The side brush of a robot vacuum wears out, so its owner swaps it with a screwdriver. Please design the hub that holds the bristles. Heights are above the floor, radii from the brush axis.

A square drive post, 5 mm across at its tip, with 0.6° of draft and corners rounded to 0.5 mm, points down from a shoulder at 13.5 mm to its tip at 7.8 mm. It is cored from below for a 2.2 mm screw with a 4.2 mm head. The robot's underside forms a dish with its roof at 15 mm, a ring-shaped bead down to 14.1 mm at radii of 14.6 to 16.4 mm, and sides that widen from 19 mm radius at the roof to 28 mm at a height of 10 mm.

The bristles come as three folded bundles, 2.5 mm thick. They must reach a radius of 70 mm, and when free their tips should aim about 7 mm below floor level. Keep the hub 3 mm off the floor.

It turns at 160 rpm; a stall gives 0.12 N·m. Hair is everywhere. 200,000 a year.

The hub must drive with little play, shed hair and aim the bristles. I mould it in acetal, which is tough and slippery; the tufting machine then drills the bristle holes.

The holes start at 15 mm radius and 10.5 mm height and slope down by 18°. At 70 mm radius that line lies 10.5 − 55 × tan 18° = −7.4 mm, so the floor bends the bristles and they press on it. Each hole runs in a sleeve that reaches to about 24 mm radius. It supports the bundle for 9 mm and leaves 0.85 mm of wall at its tip.

The body is a smooth dome, 27 mm across and 4 mm above the floor, with a skin of about 2 mm. Its rim ends at 13.5 mm, just inside and below the bead, which makes the way in for hair a bent one.

A square socket with 0.08 mm of play on each side takes the post over its full 5.7 mm. Below it the screw's head clamps a floor 1.8 mm thick, and sits sunk in the dome.

The model, in CadQuery:

```python
"""Brush hub."""

from math import cos, radians, sin, tan
import cadquery as cq

RIB_DRAFT = 0.6
CORNER_R = 0.8
ROOT_R = 0.5
SMALL = 2.2  # thread-forming screws
CLEAR = {SMALL: 2.5}
HEAD = {SMALL: (4.2, 1.8)}
BRUSH_HUB_D = 27
TUFTS, TUFT_D, TUFT_FROM, TUFT_Z, TUFT_SLOPE, TUFT_SLEEVE, SLEEVE_SIZE = 3, 2.5, 15, 10.5, 18, 24, (5, 4.2, 4.2)  # a sleeve's width at root and tip, its height
DRIVE_SQUARE = 5
DRIVE_Z = (7.8, 13.5)
SIDES = (1, -1)


def around(shape):
    """The shape at each tuft."""
    return [shape.rotate((0, 0, 0), (0, 0, 1), k * 360 / TUFTS) for k in range(TUFTS)]


def drive_square(gap, z0, z1):
    """The post that drives a brush."""
    width = DRIVE_SQUARE + 2 * gap
    square = cq.Sketch().rect(width, width).vertices().fillet(0.5)
    return cq.Workplane("XY", origin=(0, 0, z0)).placeSketch(square).extrude(z1 - z0, taper=-RIB_DRAFT)


def sleeve_top(r):
    return TUFT_Z + SLEEVE_SIZE[2] / 2 / cos(radians(TUFT_SLOPE)) - (r - TUFT_FROM) * tan(radians(TUFT_SLOPE))


r, (seat, top), (root, tip, high) = BRUSH_HUB_D / 2, DRIVE_Z, SLEEVE_SIZE
slope, reach = radians(TUFT_SLOPE), TUFT_SLEEVE - TUFT_FROM
end = [
    (
        TUFT_FROM + reach * cos(slope) + s * high / 2 * sin(slope),
        TUFT_Z - reach * sin(slope) + s * high / 2 * cos(slope),
    )
    for s in SIDES
]

hub = (
    cq.Workplane("YZ")
    .moveTo(0, 4)
    .threePointArc((6, 4.3), (9, 4.9))
    .threePointArc((12.2, 6.6), (r - 0.1, 9.6))
    .lineTo(r, top)
    .lineTo(r - 1.9, top)
    .lineTo(r - 2.1, 8.6)
    .lineTo(9, 6.9)
    .lineTo(5.2, 6.3)
    .lineTo(5, top)
    .lineTo(0, top)
    .close()
    .revolve(360, (0, 0), (0, 1))
)
# the inside corners at the foot of the post and of the rim
hub = (
    hub.edges("%CIRCLE")
    .filter(lambda e: min(abs(e.radius() - 5.2), abs(e.radius() - (r - 2.1))) < 0.01)
    .fillet(CORNER_R)
)

side = (
    cq.Workplane("YZ")
    .polyline([(r - 1.4, sleeve_top(r) - high), (r - 0.6, sleeve_top(r - 0.6)), *end])
    .close()
    .revolve(360, (0, 0), (0, 1))
)
sleeve = (
    cq.Workplane("XY", origin=(0, 0, top))
    .polyline([(r - 3, -root / 2), (TUFT_SLEEVE + 1, -tip / 2), (TUFT_SLEEVE + 1, tip / 2), (r - 3, root / 2)])
    .close()
    .extrude(-top, taper=RIB_DRAFT)
    .intersect(side)
)
for shape in around(sleeve):
    hub = hub.union(shape)

# the sleeves' roots: both sides and the underside
roots = []
for k in range(TUFTS):
    for turn, z in ((-10, 11.4), (0, 9), (10, 11.4)):
        angle = radians(k * 360 / TUFTS + turn)
        point = (r * cos(angle), r * sin(angle), z)
        roots += hub.edges(cq.selectors.NearestToPointSelector(point)).vals()
hub = hub.newObject(roots).fillet(ROOT_R)

head = (
    cq.Workplane("XY", origin=(0, 0, seat - 1.8))
    .circle((HEAD[SMALL][0] + 0.4) / 2)
    .extrude(3 - (seat - 1.8), taper=-RIB_DRAFT)
)
screw = cq.Workplane("XY", origin=(0, 0, 3)).circle(CLEAR[SMALL] / 2).extrude(top - 3)
tuft = (
    cq.Workplane(cq.Plane((TUFT_FROM, 0, TUFT_Z), (0, 1, 0), (cos(slope), 0, -sin(slope))))
    .circle(TUFT_D / 2)
    .extrude(12)
)
hub = hub.cut(drive_square(0.08, seat, top + 1)).cut(head).cut(screw)
for shape in around(tuft):
    hub = hub.cut(shape)

result = hub
```
